The shoulder motor of a small robot arm, 1.7 kg with its gearbox, drives a hollow spindle directly and needs a support that holds it on the shoulder axis and takes its reaction of up to 40 N m. The gearbox is a plain cylinder, 60 mm in diameter and 62 long, with no usable holes in its face; it must be gripped about 36 mm behind that face, and slide out rearward for service. Below it lies a turning platform, its top 65.8 mm under the axis and its front edge 7.8 mm ahead of it, with holes for two M6 screws from beneath at 2.2 and 28.2 mm behind the axis; five supports a year.

A plain cylinder can only be held by its skin, so the support is a slit clamp on a foot, milled from 12 mm 6061 plate. The ring is bored to the gearbox's 60 mm and has an 8 mm wall. A 4.5 mm slit at the top is drawn together by one M5 screw.

At 5 kN that screw presses both halves on the case. With a friction coefficient of 0.15 they hold 2 × 0.15 × 5,000 × 0.03 = 45 N m, against the 40 N m asked. Loosening it frees the motor, and with it the arm: the arm must lie on its rest first, or it falls.

The platform ends just ahead of the axis, so the foot begins flush with its edge and runs back to 42 mm behind the axis. The reaction tries to tip the foot about its ends and pulls the harder-loaded M6 screw with about 1 kN. The sides run straight from the ring to the foot.

The model, in build123d:

```python
"""Motor support. The origin lies on the shoulder axis, 8 mm from the gearbox's face toward the spindle; x runs to the platform's rear, y up, and z from motor to spindle."""

import math
from typing import NamedTuple
from build123d import *

DOWN = (0, 0, -1)
EAST = (1, 0, 0)
HANGING = (Align.CENTER, Align.CENTER, Align.MAX)
CAP, BUTTON, SUNK, HEX, GRUB, TAPPING = "ISO4762", "ISO7380", "ISO10642", "ISO4017", "ISO4026", "TAPPING"
PITCH = {2: 0.4, 2.5: 0.45, 3: 0.5, 4: 0.7, 5: 0.8, 6: 1, 8: 1.25, 10: 1.5, 12: 1.75}
CLEAR = {2: 2.4, 2.2: 2.4, 2.5: 2.9, 2.9: 3.4, 3: 3.4, 4: 4.5, 5: 5.5, 6: 6.6, 8: 9, 10: 11, 12: 12.5}
HEADS = {  # across, high, key
    CAP: {2: (3.8, 2, 1.5), 2.5: (4.5, 2.5, 2), 3: (5.5, 3, 2.5), 4: (7, 4, 3), 5: (8.5, 5, 4), 6: (10, 6, 5), 8: (13, 8, 6)},
    BUTTON: {3: (5.7, 1.65, 2), 4: (7.6, 2.2, 2.5), 5: (9.5, 2.75, 3), 6: (10.5, 3.3, 4)},
    SUNK: {3: (6.72, 1.86, 2), 4: (8.96, 2.48, 2.5), 5: (11.2, 3.1, 3), 6: (13.44, 3.72, 4)},
    HEX: {8: (13, 5.3, 0), 10: (16, 6.4, 0)},
    GRUB: {3: (3, 0, 1.5), 4: (4, 0, 2), 5: (5, 0, 2.5)},
    TAPPING: {2.2: (4, 1.6, 1.5), 2.9: (5.5, 2.4, 2)},
}


class Screws(NamedTuple):
    """A set of like screws. places: under each head, z outward, in frame; grip: from there to where the thread bites."""

    name: str
    kind: str
    d: float
    length: float
    grip: float
    places: list
    frame: Location = Location()
    body: str = "chassis"


class Motor(NamedTuple):
    """A stepper with gearbox and encoder; in its own frame, not the support's, its face lies on z = 0 and its shaft points to +z."""

    name: str
    frame: float
    length: float
    gear_d: float
    gear_l: float
    pilot: float
    shaft: float
    reach: float
    screw: float
    circle: float
    grams: tuple
    lead: float  # the side that its sockets face
    end_tap: tuple = ()  # thread and depth of a hole in the shaft's end


def polar(r, angle, x=0, y=0):
    return x + r * math.cos(math.radians(angle)), y + r * math.sin(math.radians(angle))


def facing(way, points):
    return [Location(Plane(p, z_dir=way)) for p in points]


def legs(wheels):
    """A band taut round wheels (x, y, r), listed anticlockwise: for each, the angle where it lands, the angle that it wraps, and the run that follows."""
    pairs = list(zip(wheels, wheels[1:] + wheels[:1]))
    leaves = [math.atan2(v - y, u - x) - math.acos((r - s) / math.hypot(u - x, v - y)) for (x, y, r), (u, v, s) in pairs]
    runs = [math.sqrt((u - x) ** 2 + (v - y) ** 2 - (r - s) ** 2) for (x, y, r), (u, v, s) in pairs]
    return [(leaves[k - 1], (leaves[k] - leaves[k - 1]) % math.tau, runs[k]) for k in range(len(wheels))]


STAND_TOP = 752
STAND_Y = -200
SHOULDER_OUT = 64.2
SHOULDER_UP = 169.8
BASE = Pos(-84, STAND_Y, STAND_TOP)  # z up the axis that the platform turns on, x to its rear
SHOULDER = BASE * Pos(-SHOULDER_OUT, 0, SHOULDER_UP) * Rot(90, 0, 0)  # z along the shoulder axis toward the spindle, y up
J2_MOTOR = Motor("NEMA 23 stepper 24 V 2.8 A with 50:1 planetary gearbox and encoder, 40 N m peak at its output", 57, 56, 60, 62, 40, 14, 35, 0, 0, (950, 700, 16, 62), 0)
J1_CONES = (31, 92)
PLATFORM_FRONT = -72
PLATFORM_TOP = 104
TURRET_SCREWS = Screws("Turret screw", SUNK, 6, 20, PLATFORM_TOP - J1_CONES[1], facing(DOWN, [(x, y, J1_CONES[1]) for x, y in ((-62, -11), (-62, -37), (-42, -37))]), BASE, "turret")
SUPPORT_SCREWS = TURRET_SCREWS._replace(name="Motor support screw", places=facing(DOWN, [(x, 44, J1_CONES[1]) for x in (-62, -36)]))
TURRET_R = 38
FOOT_R = 3
TURRET_FLOOR, TURRET_TOE = PLATFORM_TOP - SHOULDER_UP, PLATFORM_FRONT + SHOULDER_OUT
SUPPORT_Z, SUPPORT_HEEL, CLAMP_LUG, CLAMP_SLIT = (-50, -38), 42, (26, 49), 4.5
CLAMP_SCREWS = Screws("Clamp screw", CAP, 5, 25, (CLAMP_LUG[0] + CLAMP_SLIT) / 2, facing(EAST, [(CLAMP_LUG[0] / 2, CLAMP_LUG[1] - 6, sum(SUPPORT_Z) / 2)]), SHOULDER, "turret")


def bore(places, d, depth, start=0):
    """Plain holes, from start to depth below each place."""
    with Locations(*[p * Pos(0, 0, -start) for p in places]):
        Cylinder(d / 2, depth - start, align=HANGING, mode=Mode.SUBTRACT)


def countersink(places, d, over):
    with Locations(*places):
        Cone(d / 2, over / 2, (over - d) / 2, align=HANGING, mode=Mode.SUBTRACT)


def clearance(screws, sink=0, shift=Location()):
    """Clearance holes through the grip; countersunk for sunk heads, counterbored sink deep."""
    places = [shift * p for p in screws.places]
    bore(places, CLEAR[screws.d], screws.grip + 0.5)
    if screws.kind == SUNK:
        countersink(places, CLEAR[screws.d], HEADS[SUNK][screws.d][0])
    if sink:
        bore(places, HEADS[screws.kind][screws.d][0] + 1, 0, -sink)


def thread_end(screws):
    return screws.length + math.ceil(3 * PITCH.get(screws.d, 0.6)) / 2


def tapped(screws, through=0, shift=Location()):
    """Tapped holes that end past the screws' tips, or run through that thickness; pilot holes for tapping screws."""
    d = round(0.8 * screws.d, 1) if screws.kind == TAPPING else screws.d
    bore([shift * p for p in screws.places], d, screws.grip + through if through else thread_end(screws), screws.grip)


def holes(points, d):
    """Round holes in the open sketch."""
    with Locations(*[tuple(p)[:2] for p in points]):
        Circle(d / 2, mode=Mode.SUBTRACT)


def wrapped(wheels, out=0):
    """The outline round circles (x, y, r), listed anticlockwise."""
    rims = [[polar(r + out, math.degrees(lands + f * wrap), x, y) for f in (0, 0.5, 1)] for (x, y, r), (lands, wrap, _) in zip(wheels, legs(wheels))]
    with BuildSketch() as outline:
        with BuildLine():
            for rim, following in zip(rims, rims[1:] + rims[:1]):
                ThreePointArc(*rim)
                Line(rim[2], following[0])
        make_face()
    return outline.sketch


FROM_BASE = SHOULDER.inverse() * BASE


def upright(r, heel):
    """The outline of a round head on a foot, which leans forward from the platform."""
    return wrapped([(0, 0, r), (TURRET_TOE + FOOT_R, TURRET_FLOOR + FOOT_R, FOOT_R), (heel - FOOT_R, TURRET_FLOOR + FOOT_R, FOOT_R)])


with BuildPart() as support:
    with BuildSketch(Plane.XY.offset(SUPPORT_Z[0])) as outline:
        add(upright(TURRET_R, SUPPORT_HEEL))
        Rectangle(*CLAMP_LUG, align=(Align.CENTER, Align.MIN))
        fillet([v for v in outline.vertices() if abs(abs(v.X) - CLAMP_LUG[0] / 2) < 0.01 and 0 < v.Y < CLAMP_LUG[1] - 1], 3)
        holes([(0, 0)], J2_MOTOR.gear_d)
        Rectangle(CLAMP_SLIT, CLAMP_LUG[1], align=(Align.CENTER, Align.MIN), mode=Mode.SUBTRACT)
    extrude(amount=SUPPORT_Z[1] - SUPPORT_Z[0])
    clearance(CLAMP_SCREWS._replace(grip=CLAMP_LUG[0] / 2))
    tapped(CLAMP_SCREWS, CLAMP_LUG[0] - CLAMP_SCREWS.grip)
    tapped(SUPPORT_SCREWS, shift=FROM_BASE)

result = support.part
```
